- One half of a small key block at the hip of a walking aid. A mirrored half closes it. Each half is used once as the inner and once as the outer side, so it must suit both.
- Datum: axis of the carrying post, at the top of the pod that it stands on, on the plane where the halves meet.
- Post: 6 mm tube, standing 6 mm out of the pod, half in each shell, bonded. Two thin wires leave its bore.
- Key: pressed upward from below, 44 mm from the post. Its opening is 8.3 x 4.3 mm with round ends, half in each shell. Inside, a silicone flange of 10 x 5.6 x 0.8 mm keeps it in; the flange's underside is 2.2 mm above the datum.
- Switch board: 20 x 10 x 1 mm, centred 44 along and 13.5 up, its back 2.7 mm from the joint plane.
- Load: thumb pressure and knocks. Rain and sweat.
- Room: 80 long, 30 high, 7 to each side of the joint.
- 2,000 a year.

A thumb-sized shell in these numbers is a moulding, and PC-ABS stands knocks and bonds well. The half is about 75 mm long, 24 high and 5.5 deep, with 1.4 mm walls. A sloped bevel round the outer face takes the hard edge off for the hand, and the inside corners are rounded by half the wall.

All thumb force ends at the post, so the shell is solid there. A saddle fills the end up to 5.7 mm above the pod and holds half of a 6.1 mm seat, which leaves 0.05 mm all round for adhesive.

Two pads, 14 mm apart, rise to 2.7 mm from the joint and carry the board's back. Since either half may be the inner one, both have the pads.

The key's opening and the post's seat are both split on the joint plane. The mould therefore opens straight, with no slides.

The key's flange lies on a flat seat round the opening, 2.2 mm above the pod and open upward, half in each shell. On the plain wall it would not lie flat, since the floor there slopes. At the end away from the post the floor would be 0.56 mm too high, which tips the key and lifts it toward its switch, and a film 0.06 mm thick would be left over the opening. At the end toward the post it would be 0.26 mm too low.

The seat is 6 mm wide. Away from the post it is cut into the floor with a round end, 0.2 mm clear of the flange, and leaves at least 0.8 mm of wall. Toward the post the floor is raised to the same level, over the shell's whole depth. It ends square, 0.5 mm past the flange, since a raised round end would catch the mould's core. The seat has no draft, so that the flange lies flat; a face only 3 mm deep can do without. The mirrored half needs the same seat and raised floor.

The part in FreeCAD (millimetres):

```python
"""Key shell B."""

import math
import FreeCAD as App
import Part
from FreeCAD import Vector

POST_D = 6
POST_OUT = 6
KEY_BLOCK = [(-42, 0.5, 6), (9, 0.5, 1), (4.5, 9, 2), (-22, 19, 60), (-50, 25, 10), (-61, 22, 2), (-66.5, 7, 2), (-55, 2, 6)]
KEY_HALF, KEY_WALL, KEY_BEVEL = 5.5, 1.4, 2.4
KEY_X = -44
KEY_SEAT = 2.2  # the level that the key's flange lies on
KEY_BOARD_UP = 13.5
KEY_BOARD_Z = -2.7


def tan(angle):
    return math.tan(math.radians(angle))


def outline(points, inset=0.0, z=0.0, least=0.5):
    """A closed wire through (x, y, radius), counter-clockwise, drawn in by inset and laid at the level z."""
    corners = []
    for a, b, c in zip([points[-1], *points], points, [*points[1:], points[0]]):
        before, after = (Vector(p[1] - q[1], q[0] - p[0], 0).normalize() for p, q in ((a, b), (b, c)))
        p = Vector(b[0], b[1], z) + (before + after) * (inset / (1 + before.dot(after)))
        radius = b[2] if len(b) > 2 else 0
        radius = radius and max(radius - math.copysign(1, before.cross(after).z) * inset, min(least, radius))
        corners.append((p, radius))
    ends, edges = [], []
    for (a, _), (b, radius), (c, _) in zip([corners[-1], *corners], corners, [*corners[1:], corners[0]]):
        come, go = (b - a).normalize(), (c - b).normalize()
        half = come.getAngle(go) / 2
        back = radius * math.tan(half)
        middle = b + (go - come).normalize() * (radius / math.cos(half) - radius)
        ends.append((b - come * back, middle, b + go * back))
    for (start, middle, end), (following, _, _) in zip(ends, [*ends[1:], ends[0]]):
        if (end - start).Length > 1e-6:
            edges.append(Part.Arc(start, middle, end).toShape())
        if (following - end).Length > 1e-6:
            edges.append(Part.LineSegment(end, following).toShape())
    return Part.Wire(edges)


def stadium(long, wide):
    radius = min(long, wide) / 2
    return [(a * long / 2, b * wide / 2, radius) for a, b in ((-1, -1), (1, -1), (1, 1), (-1, 1))]


def skin(*wires):
    return Part.makeLoft(list(wires), True, True)


def tapered(at, start, end, d, draft=0.6):
    """A moulded boss or core pin up along Z: d across at start, growing by the draft toward end."""
    return Part.makeCone(d / 2, d / 2 + (end - start) * tan(draft), end - start, Vector(*at, start))


def coved(room, wall):
    """A moulding's room, open downward, with its corners rounded by half the wall, but for its rim."""
    corners = []
    for edge in room.Edges:
        levels = [v.Z for v in edge.Vertexes]
        if min(levels) > 0 and max(levels) - min(levels) < 1e-5:
            corners.append(edge)
    return room.makeFillet(wall / 2, corners)


def key_skin(inset):
    rings = ((inset, -(inset > 0)), (inset + 0.15, KEY_HALF - KEY_BEVEL - 0.4 * inset), (KEY_BEVEL + 0.4 * inset, KEY_HALF - inset))
    return skin(*(outline(KEY_BLOCK, *ring, least=0.5 + inset / 4) for ring in rings))


def key_openings():
    """The seat of the post, the key's opening and the flat seat of its flange, half in each shell."""
    post = Part.makeCylinder(POST_D / 2 + 0.05, POST_OUT + 1, Vector(0, -1, 0), Vector(0, 1, 0))
    flange = [(-5.2, -3, 3), (6, -3), (6, 3), (-5.2, 3, 3)]  # toward the post it runs out past the raised floor
    cuts = ((stadium(8.3, 4.3), (-2.6, 1)), (flange, (-4, -KEY_SEAT)))
    place = App.Placement(Vector(KEY_X, 0, 0), App.Rotation(Vector(1, 0, 0), 90)).toMatrix()
    return [post, *(skin(*(outline(points, z=z) for z in levels)).transformed(place) for points, levels in cuts)]


def make_key_shell_a():
    shell = key_skin(0).cut(coved(key_skin(KEY_WALL), KEY_WALL))
    within = key_skin(KEY_WALL / 4)
    saddle = [(-4.5, 0), (12, 0), (12, POST_OUT - 0.3), (-4.5, POST_OUT - 0.3)]
    shell = shell.fuse(skin(*(outline(saddle, -z * tan(1), z) for z in (0, KEY_HALF - 1))).common(within))  # saddle for the post
    shell = shell.fuse([tapered((KEY_X + x, KEY_BOARD_UP), -KEY_BOARD_Z, KEY_HALF - 1, 3, 2) for x in (7, -7)])  # pads for the board
    raised = [(KEY_X - 3, 0), (KEY_X + 5.5, 0), (KEY_X + 5.5, KEY_SEAT + 0.1), (KEY_X - 3, KEY_SEAT + 0.1)]
    shell = shell.fuse(skin(*(outline(raised, -z * tan(1), z) for z in (0, KEY_HALF - 2))).common(within))  # floor under the key's flange; the flange's seat trims it to its level
    return shell.cut(key_openings()).removeSplitter()


solid = make_key_shell_a()

result = solid.mirror(Vector(0, 0, 0), Vector(1, 0, 0))
Part.show(result)
```
